Bottom half of the hollow middle of a robot's boom, which carries 50 kg at its tip, 1,450 from the flange axis. Build cost matters more than the last kilogram. x runs from that axis to the tip, y across.

- Cast end pieces have shoulders at x = 189.5 and 1,290.5, where the boom is 285.5 and 259.7 wide, and 127 thick throughout. Their spigots reach 60 inside, with M8 threads at x = 206, 234, 1,246 and 1,274, y = ±92.
- The top half meets this one at mid-height, all along both sides.
- Spacer posts with M8 threads stand inside at (355, ±84) and (1,078, ±84).
- A cable clamp hangs below on two M6 screws at x = 762 and 798, y = −105. Nobody can reach inside once the boom is closed.
- A drive belt runs inside, its edge 15 above the underside.
- 150 a year.

Carbon fibre would be lighter, but a bent aluminium channel does the job without a mould. I use 5052-H32, 4 mm thick, which bends and welds well.

The closed tube has a second moment of about 8.9 x 10⁶ mm⁴. Under 490 N it sags 0.5 mm at the tip, and the stress at the root is below 5 MPa, so the softening beside a weld does not matter.

The channel is 1,100 long, half a millimetre short of each shoulder, and tapers with the boom. Its sides rise 63.5 to the seam at mid-height, with a 16 mm inside bend radius. The floor leaves the belt 11 mm.

Twelve 9 mm holes take the screws to castings and posts. For the clamp, 4 mm of aluminium is too little thread, and a loose nut could not be held. So two 8.75 holes take M6 nuts that are pressed in before the boom is closed.

The part in build123d (millimetres):

```python
"""Lower boom shell, drawn upside down: its underside is z = 0, its sides run to z = -63.5, and y is reversed, so that the clamp's holes, at y = -105 on the boom, lie at +105 here."""

import math
from collections import namedtuple
from build123d import *

BOOM_LONG = 1450
GROUND = Location()
CLEARANCE = {3: 3.4, 4: 4.5, 5: 5.5, 6: 6.6, 8: 9, 10: 11, 12: 13.5, 16: 17.5, 20: 22}
WAYS = {"+X": ((1, 0, 0), (0, 1, 0)), "-X": ((-1, 0, 0), (0, -1, 0)), "+Y": ((0, 1, 0), (-1, 0, 0)),
        "-Y": ((0, -1, 0), (1, 0, 0)), "+Z": ((0, 0, 1), (1, 0, 0)), "-Z": ((0, 0, -1), (1, 0, 0))}
Drilling = namedtuple("Drilling", "at d depth tap thread pitch ream", defaults=(0, 0, 0, False))


def facing(way, x=0, y=0, z=0):
    """A place on a face that looks that way."""
    return Plane((x, y, z), x_dir=WAYS[way][1], z_dir=WAYS[way][0]).location


def up(at, by):
    return at * Pos(0, 0, by)


def polar(radius, angle):
    return radius * math.cos(math.radians(angle)), radius * math.sin(math.radians(angle))


def plain(places, d, depth):
    return [Drilling(at, d, depth) for at in places]


def chamfered(profile):
    """Points (r, z) or (r, z, chamfer) as a plain polygon."""
    points = []
    for before, p, after in zip(profile[-1:] + profile[:-1], profile, profile[1:] + profile[:1]):
        for q in (before, after) if len(p) > 2 else ():
            share = p[2] / math.dist(p[:2], q[:2])
            points.append((p[0] + (q[0] - p[0]) * share, p[1] + (q[1] - p[1]) * share))
        points += [p] * (len(p) == 2)
    return points


def turned(profile):
    """A half section (r, z), revolved about z."""
    with BuildPart() as part:
        with BuildSketch(Plane.XZ):
            Polygon(*chamfered(profile), align=None)
        revolve(axis=Axis.Z)
    return part.part.solid()


def sleeve(outer, inner, low, high, edge=0):
    """The half section of a ring or a disc."""
    cut = (edge,) * (edge > 0)
    return [(inner / 2, low, *cut * (inner > 0)), (outer / 2, low, *cut), (outer / 2, high, *cut), (inner / 2, high, *cut * (inner > 0))]


def looped(arcs):
    """A face from arcs (start, middle, end) and sharp corners (point,), with straight lines between them."""
    points, edges = [p for arc in arcs for p in arc], []
    if sum(a.cross(b).Z for a, b in zip(points, points[1:] + points[:1])) < 0:
        arcs = [arc[::-1] for arc in arcs[::-1]]
    for arc, following in zip(arcs, arcs[1:] + arcs[:1]):
        edges += [Edge.make_three_point_arc(*arc)] if len(arc) == 3 else []
        edges += [Edge.make_line(arc[-1], following[0])] if (arc[-1] - following[0]).length > 1e-6 else []
    return Face(Wire(edges))


def outline(*points):
    """A face from corners (x, y) or (x, y, radius)."""
    arcs = []
    for before, p, after in zip(points[-1:] + points[:-1], points, points[1:] + points[:1]):
        at = Vector(*p[:2])
        a, b = (Vector(*before[:2]) - at).normalized(), (Vector(*after[:2]) - at).normalized()
        half = math.acos(a.dot(b)) / 2
        r = p[2] if len(p) > 2 else 0
        arcs.append((at + a * r / math.tan(half), at + (a + b).normalized() * (r / math.sin(half) - r), at + b * r / math.tan(half)) if r else (at,))
    return looped(arcs)


def disc(d, x=0, y=0):
    return Pos(x, y) * Face(Wire.make_circle(d / 2))


def prism(at, face, low, high):
    return up(at, low) * Solid.extrude(face, (0, 0, high - low))


def cutter(feature):
    """What a drill, tap or mill takes away."""
    if isinstance(feature, Drilling):
        r = feature.d / 2
        mouth = [(feature.tap / 2, 1), (feature.tap / 2, -feature.thread), (r, -feature.thread)] if feature.tap else [(r, 1)]
        return feature.at * turned([(0, 1), *mouth, (r, -feature.depth), (0, -feature.depth - 0.6 * r)])
    at, shape, depth, lead, over = feature
    if isinstance(shape, Face):
        return prism(at, shape, -depth, over)
    outer, inner = (d / 2 for d in (shape if isinstance(shape, tuple) else (shape, 0)))
    if lead and inner:
        return at * turned([(0, over), (outer, over), (outer, -depth), (inner, -depth), (inner, -lead), (inner - lead, 0), (0, 0)])
    if lead:
        return at * turned([(0, over), (outer + lead, over), (outer + lead, 0), (outer, -lead), (outer, -depth), (0, -depth)])
    return at * turned(sleeve(2 * outer, 2 * inner, -depth, over))


def machine(*lists):
    """Takes the listed seats, faces and holes out of the part that is being built."""
    for features in lists:
        add([cutter(f) for f in features], mode=Mode.SUBTRACT)


BOOM_THICK = 127
ROOT_R = 145
TIP_R = 128
SHELL = 4
SHELL_BEND = 16
SHELL_FROM = 190
SHELL_TO = 1290
BOOM_MIDDLE = -127 / 2
TAPER = math.degrees(math.asin((ROOT_R - TIP_R) / BOOM_LONG))
SHELL_SCREWS = [(x, y) for x in (SHELL_FROM + 16, SHELL_FROM + 44, SHELL_TO - 44, SHELL_TO - 16) for y in (-92, 92)]
POSTS = [(x, y) for x in (355, 1078) for y in (-84, 84)]
CLAMPS_AT = (140, 780, 1320)


def half_width(x):
    return ROOT_R - x * math.tan(math.radians(TAPER))


def clamp_screws(x):
    return [facing("-Z", x + dx, 31 - half_width(x), -BOOM_THICK) for dx in (-18, 18)]


ROOT_UNDER = facing("-Z", z=-BOOM_THICK)


def shell_bends():
    """Where the flat floor ends, on the side at +y."""
    return [(x, half_width(x) - SHELL - SHELL_BEND) for x in (SHELL_FROM, SHELL_TO)]


def shell_openings():
    return [disc(CLEARANCE[8], *at) for at in SHELL_SCREWS + POSTS]


CLINCH_HOLE = 8.75
SHELL_HOLES = plain([ROOT_UNDER.inverse() * at for at in clamp_screws(CLAMPS_AT[1])], CLINCH_HOLE, 6)  # in the lower one
lower = True

(x0, y0), (x1, y1) = shell_bends()
outer = SHELL + SHELL_BEND
with BuildPart() as shell:
    with BuildSketch(Plane((x0, y0, 0), x_dir=polar(1, 90 - TAPER) + (0,), z_dir=polar(1, -TAPER) + (0,))):
        add(outline((0, 0), (outer, 0, outer), (outer, BOOM_MIDDLE), (SHELL_BEND, BOOM_MIDDLE), (SHELL_BEND, -SHELL, SHELL_BEND), (0, -SHELL)))
    extrude(amount=math.dist((x0, y0), (x1, y1)))
    mirror(about=Plane.XZ)
    add(prism(GROUND, outline((x0, -y0), (x1, -y1), (x1, y1), (x0, y0)), -SHELL, 0))
    add([prism(GROUND, face, -SHELL, 0) for face in shell_openings()], mode=Mode.SUBTRACT)
    machine(*[SHELL_HOLES] * lower)

result = shell.part
```
